The first stage of our robot reducer has one pinion driving two gears at 3 to 1. Design the gear; we need 40,000 a year.

The pinion has 12 teeth, module 1.5, 20°, with a profile shift of +0.5 and its teeth thinned by 0.03, at 36 mm centres. The gear turns in a 57 mm pocket. Its shaft has a ten-tooth involute spline, module 1.25, 20°, with a profile shift of +1.05, 14.75 over the tips and 12 at the root, with one tooth cut down to a flat 6.5 from the axis. Two circlips on the shaft stand 9 mm apart and hold the gear.

Torque is 5.1 N m, and 25.5 in a shock. The gear must go on in one timing only, whichever face is up, and without play on the spline. Grease lubricated. We have no profile grinder.

Three to one means 36 teeth. The pinion's shift of +0.5 is answered with -0.5 here, which keeps the centres at 36 and makes the tips 55.5, so 0.75 is left to the pocket wall. The teeth are thinned by 0.03, giving 0.06 of play in the mesh, for teeth left as hobbed and hardened.

It is turned from 16MnCr5 bar, broached, hobbed on an arbor and carburised. The quench is done on a splined plug to hold the bore, because the spline flanks are a push fit. Faces are ground to 9, the space between the circlips.

Nine slots are 15 across and clear the spline's tips. The tenth is only 13.4 and accepts nothing but the flatted tooth. That slot lies in line with a tooth gap, so the gear is in time with either face up.

The model, in build123d:

```python
"""Spur gear."""

import math
from build123d import *

SMALL_EDGE = 0.3
MODULE, PRESSURE_ANGLE, GEAR_TEETH = 1.5, 20, 36
DEDENDUM, HOB_TIP = 1.25, 0.2  # in modules
SHIFT = 0.5  # plus on the pinion, minus on the gears
BACKLASH = 0.03  # off each wheel's teeth
GEAR_D = MODULE * (GEAR_TEETH + 2 - 2 * SHIFT)
GEAR_W = 9
SPLINE_TEETH = 10
SPLINE_MODULE = 1.25
SPLINE_ROOT_D = 12
SPLINE_SHIFT = (SPLINE_ROOT_D / SPLINE_MODULE - SPLINE_TEETH) / 2 + DEDENDUM
SPLINE_BORE, SPLINE_SLOT_D = 12.5, 15  # in the gear; the flanks are a push fit without play
MASTER_SLOT_D = 13.4


def polar(radius, angle):
    return radius * math.cos(math.radians(angle)), radius * math.sin(math.radians(angle))


SIDES = (1, -1)


def section(*corners):
    """Half section of a round piece through corners (diameter, z); a third value is the corner's radius or, if negative, its chamfer."""
    with BuildSketch(Plane.XZ) as sketch:
        with BuildLine():
            Polyline([(d / 2, z) for d, z, *_ in corners], close=True)
        make_face()
        for d, z, edge in (c for c in corners if len(c) == 3):
            corner = sketch.vertices().sort_by_distance((d / 2, z, 0))[0]
            fillet(corner, edge) if edge > 0 else chamfer(corner, -edge)
    return sketch.sketch


def flank(module, teeth, shift, thinning, low_d, high_d, count=6):
    """Points (radius, angle from the tooth's middle) up an involute flank."""
    pressure = math.radians(PRESSURE_ANGLE)
    base_r = module * teeth / 2 * math.cos(pressure)
    half = (math.pi / 2 + 2 * shift * math.tan(pressure) - thinning / module) / teeth + math.tan(pressure) - pressure
    radii = [(low_d + (high_d - low_d) * k / (count - 1)) / 2 for k in range(count)]
    rolls = [math.acos(min(base_r / r, 1)) for r in radii]
    return [(r, math.degrees(half - math.tan(roll) + roll)) for r, roll in zip(radii, rolls)]


def root_fillet(module, teeth, shift, thinning):
    """Points (radius, angle from the gap's middle) that the hob's rounded tip leaves, from the root circle up to the involute."""
    pressure, pitch_r, tip_r = math.radians(PRESSURE_ANGLE), module * teeth / 2, HOB_TIP * module
    under = (DEDENDUM - shift) * module - tip_r
    aside = math.pi * module / 4 - (DEDENDUM * module - tip_r) * math.tan(pressure) - tip_r / math.cos(pressure) + thinning / 2
    points = []
    for normal in map(math.radians, (90, 65, 45, 30, PRESSURE_ANGLE)):
        along = under / math.tan(normal)
        x, y = along + tip_r * math.cos(normal), pitch_r - under - tip_r * math.sin(normal)
        points.append((math.hypot(x, y), math.degrees(math.atan2(x, y) - (along - aside) / pitch_r)))
    return points


def between_flanks(*curves):
    """The face between a flank, given as curves of (radius, angle), and its mirror image about the x axis."""
    with BuildSketch() as sketch:
        with BuildLine():
            for side in SIDES:
                for curve in curves:
                    Spline([polar(r, side * angle) for r, angle in curve])
            for r, angle in (curves[0][0], curves[-1][-1]):
                ThreePointArc(polar(r, -angle), (r, 0), polar(r, angle))
        make_face()
    return sketch.sketch


def tooth_gap(module, teeth, shift, thinning, tip_d):
    """A hobbed gap on +x, open a little past the tips."""
    root = root_fillet(module, teeth, shift, thinning)
    involute = flank(module, teeth, shift, thinning, 2 * root[-1][0], tip_d + 0.2)
    return between_flanks(root, [root[-1], *((r, 180 / teeth - angle) for r, angle in involute[1:])])


def spline_slot(k, low_d):
    """One flank of the gear's slot number k; slot 0 is the shallow master."""
    return flank(SPLINE_MODULE, SPLINE_TEETH, SPLINE_SHIFT, 0, low_d, SPLINE_SLOT_D if k else MASTER_SLOT_D)


with BuildPart() as gear:
    revolve(section((SPLINE_BORE, 0, -SMALL_EDGE), (GEAR_D, 0, -SMALL_EDGE), (GEAR_D, GEAR_W, -SMALL_EDGE), (SPLINE_BORE, GEAR_W, -SMALL_EDGE)), Axis.Z)
    with BuildSketch():
        with PolarLocations(0, GEAR_TEETH):
            add(tooth_gap(MODULE, GEAR_TEETH, -SHIFT, BACKLASH, GEAR_D))
        for k in range(SPLINE_TEETH):
            add(between_flanks(spline_slot(k, SPLINE_ROOT_D)), rotation=k * 360 / SPLINE_TEETH)
    extrude(amount=GEAR_W, mode=Mode.SUBTRACT)

result = gear.part
```
